At the end of a swinging robot arm this pulley keeps a gripper level, driven 1:1 by a 3 mm wide GT2 belt from a fixed 45-tooth pulley 215 mm away. From the face where the gripper lies on it, the arm's face is 4 mm off with a PTFE washer of 10 x 26 x 0.25 mm on it, the belt runs from 0.5 to 3.5 mm, and an 8 x 16 x 5 mm ball bearing reaches from 2.1 mm inside the gripper to 2.9 mm on the pulley's side, on an axle with a 9.8 mm collar beyond; the gripper's two holes for M2.5 screws lie 10.5 mm above the axis and 4 mm to each side. The wrist carries 30 N across the axle and a grip of 40 N, 20 mm below it, and 300 pulleys are needed each year.

A 1:1 drive means 45 teeth here too, 28.1 mm across. The 215 mm distance is 107.5 belt pitches, so the grooves are turned by half a tooth, 4°; otherwise the gripper would hang 4° off level.

The pulley is milled from 6061 and anodised. Each groove is cut from the face by a 1.2 mm end mill that runs out over the rim, so no tooth cutter is needed.

It is 3.7 mm thick. With the washer that fills the space to the arm but for 0.05 mm, and the washer takes the 0.8 N m of the grip's moment off the small bearing.

The bearing's outer ring is pressed 2.9 mm deep, up to a lip 0.8 mm thick with a 14 mm opening that clears the axle's collar. The rest of the ring stands out and centres the gripper. Lip and gripper shut the ring in between them. The M2.5 threads go right through.

CAD program (CadQuery, mm):

```python
"""Wrist pulley. The bearing stands out of it, and centres the gripper. Its lip and the gripper's shoulder shut the outer ring in, which keeps both on the arm.
The gripper lies on the face at x = 50, and x runs from there toward the arm; the wrist's axis is y = z = 0, with z up."""

import cadquery as cq

RING_FIT = 0.008  # ball bearing seats, k5 and N7
ARM_L = 215
LEVEL_TEETH = 45
LEVEL_R = 14.07
LEVEL_X = (50, 53.7)
LEVEL_GROOVE = (1.2, 0.2)
WRIST_PHASE = 360 / LEVEL_TEETH * (ARM_L / 2 % 1)  # the belt's runs end on half a tooth
WRIST_LIP_D, WRIST_LIP_X = 14, LEVEL_X[1] - 0.8
WRIST_SCREWS = [(-4, 10.5), (4, 10.5)]
WRIST_SEAT_D = 16


def bore(x, d, lip_x, lip_d, end_x, lead=0.4):
    """A fitting hole with a lead-in, and the smaller hole through its lip."""
    return (
        cq.Workplane("XY")
        .polyline([
            (x, 0),
            (x, d / 2 + lead),
            (x + lead, d / 2),
            (lip_x, d / 2),
            (lip_x, lip_d / 2),
            (end_x, lip_d / 2),
            (end_x, 0),
        ])
        .close()
        .revolve(360, (0, 0, 0), (1, 0, 0))
    )


def grooved(radius, teeth, groove, sunk, phase, x):
    """A timing pulley's body between two values of x."""
    width = x[1] - x[0]
    return (
        cq.Workplane("YZ", origin=(x[0], 0, 0))
        .circle(radius)
        .extrude(width)
        .polarArray(radius, phase, 360, teeth)
        .slot2D(2 * sunk + groove, groove)
        .cutBlind(width)
    )


x0, x1 = LEVEL_X
result = (
    grooved(LEVEL_R, LEVEL_TEETH, *LEVEL_GROOVE, WRIST_PHASE, LEVEL_X)
    .cut(bore(x0, WRIST_SEAT_D - RING_FIT, WRIST_LIP_X, WRIST_LIP_D, x1, 0.3))
    .pushPoints(WRIST_SCREWS)
    .circle(2.5 / 2)
    .cutBlind(x1 - x0)
)
```
